This ring sits between the two housing bodies of a dairy shut-off valve and gives both plugs their seats. Heights are from the joint between the bodies, up positive.

- **Bodies:** 75 mm bores, each with a counterbore 79.5 mm wide and 2 mm deep at the joint. The pipe bores begin at ±13 mm, and the upper chamber must drain.
- **Upper plug:** its metal cone, 30 degrees to the axis, runs from 62.9 mm diameter at +12.5 up to 65 mm. Below it is a 55.5 mm nose, down to +2. For washing it rises 3 mm, and the nose must stay in your bore.
- **Lower plug:** 55.5 mm, top edge at -1.5, with a rubber ridge 57.6 mm across at -6.5 that needs a 56 mm bore. Pushed down 6 mm, the ridge must be free but the top edge still inside.

The upper plug can press down with 10.7 kN. Lines carry 10 bar, cleaning fluid and 140 °C steam. The ring must not go in upside down unnoticed.

Hot cleaning fluid on both faces calls for 316L. The ring is turned from bar and polished, with cone and bore cut in one chucking so that both plugs share an axis.

- **Location:** a collar 78.9 mm across and 4 mm thick fills the two counterbores and carries the load.
- **Sealing:** each end has a seat for a 3 mm O-ring with a 70 mm root. In the 75 mm bore that leaves 2.5 mm, a 17% squeeze that does not depend on clamping. A low lip retains the cord and leaves its crown open to the flow.
- **Seats:** the 56 mm bore runs from -10.5 to +6.5, with rounded ends, then opens at 30 degrees. Metal meets metal on a band about 0.87 mm wide; 10.7 kN on its 86 mm² projected area is 124 MPa.
- **Drainage:** the ends stand at ±13.5, only 0.5 mm past the pipe bores.
- **Orientation:** the outside is symmetrical, so a shallow groove, 2 mm wide, marks the top half.

The model, in FreeCAD:

```python
"""Seat ring."""

import FreeCAD as App
import Part
from FreeCAD import Vector
from math import radians, sin, tan

FIT = 0.1
BREAK = 0.2
EDGE = 0.5
NECK_BORE = 75
COLLAR_D, COLLAR_H = 79, 2  # each ring's collar lies in the counterbores of two flanges
RING_H = 13.5
RING_SEAL = 11.5
RING_CORD, RING_ROOT, RING_LIP, RING_GROOVE = 3, 70, 71.5, 3.4  # a low lip holds the O-ring and leaves its crown open to the flow
SEAT_D, SEAT_FROM, SEAT_TO, SEAT_CONE, SEAT_FLARE = 56, -10.5, 6.5, 30, 68
MARK_Z, MARK_W = 4, 2  # a shallow groove marks the seat ring's top


def turned(*corners):
    """Revolves an outline of (diameter, z) corners about Z. A third value rounds the corner, or chamfers it if negative."""
    points = [Vector(c[0] / 2, 0, c[1]) for c in corners]
    pieces = []
    for i, corner in enumerate(corners):
        point = points[i]
        if len(corner) == 2:
            pieces.append((point, point, None))
            continue
        size = corner[2]
        back = (points[i - 1] - point).normalize()
        ahead = (points[(i + 1) % len(points)] - point).normalize()
        if size > 0:
            half = back.getAngle(ahead) / 2
            start = point + back * (size / tan(half))
            end = point + ahead * (size / tan(half))
            middle = point + (back + ahead).normalize() * (size / sin(half) - size)
            pieces.append((start, end, Part.Arc(start, middle, end)))
        else:
            start, end = point - back * size, point - ahead * size
            pieces.append((start, end, Part.LineSegment(start, end)))

    edges = []
    for i, (start, end, curve) in enumerate(pieces):
        if curve:
            edges.append(curve.toShape())
        edges.append(Part.LineSegment(end, pieces[(i + 1) % len(pieces)][0]).toShape())
    outline = Part.Face(Part.Wire(edges))
    return Part.makeSolid(outline.revolve(Vector(0, 0, 0), Vector(0, 0, 1), 360))


def recess(d1, d2, z1, z2):
    """A groove between two diameters and two heights, or a bore if one diameter is 0."""
    return turned((d1, z1), (d2, z1), (d2, z2), (d1, z2))


def ring_groove(way):
    """The O-ring's seat at the wetted end of a housing ring; it follows the cord on that side."""
    dry, wet = way * (RING_SEAL - RING_GROOVE / 2), way * (RING_SEAL + RING_GROOVE / 2)
    return turned((RING_ROOT, dry), (NECK_BORE, dry), (NECK_BORE, wet), (RING_ROOT, wet, RING_CORD / 2))


def ring_side(way):
    """Corners of the part of a ring that stands in a body, from its collar to its end."""
    shoulder = way * (RING_SEAL - RING_GROOVE / 2)
    return [
        (COLLAR_D - FIT, way * COLLAR_H),
        (NECK_BORE - FIT, way * COLLAR_H),
        (NECK_BORE - FIT, shoulder, -BREAK),
        (RING_LIP, shoulder),
        (RING_LIP, way * RING_H, -BREAK),
    ]


mouth = SEAT_D + 2 * (RING_H - SEAT_TO) * tan(radians(SEAT_CONE))
ring = turned(
    *ring_side(1),
    (mouth, RING_H, EDGE),
    (SEAT_D, SEAT_TO, 2),
    (SEAT_D, SEAT_FROM, 2.5),
    (SEAT_FLARE, -RING_H),
    *ring_side(-1)[::-1],
)
for way in (1, -1):
    ring = ring.cut(ring_groove(way))
ring = ring.cut(recess(NECK_BORE - 2 * EDGE, NECK_BORE, MARK_Z, MARK_Z + MARK_W))

result = ring.removeSplitter()
Part.show(result)
```
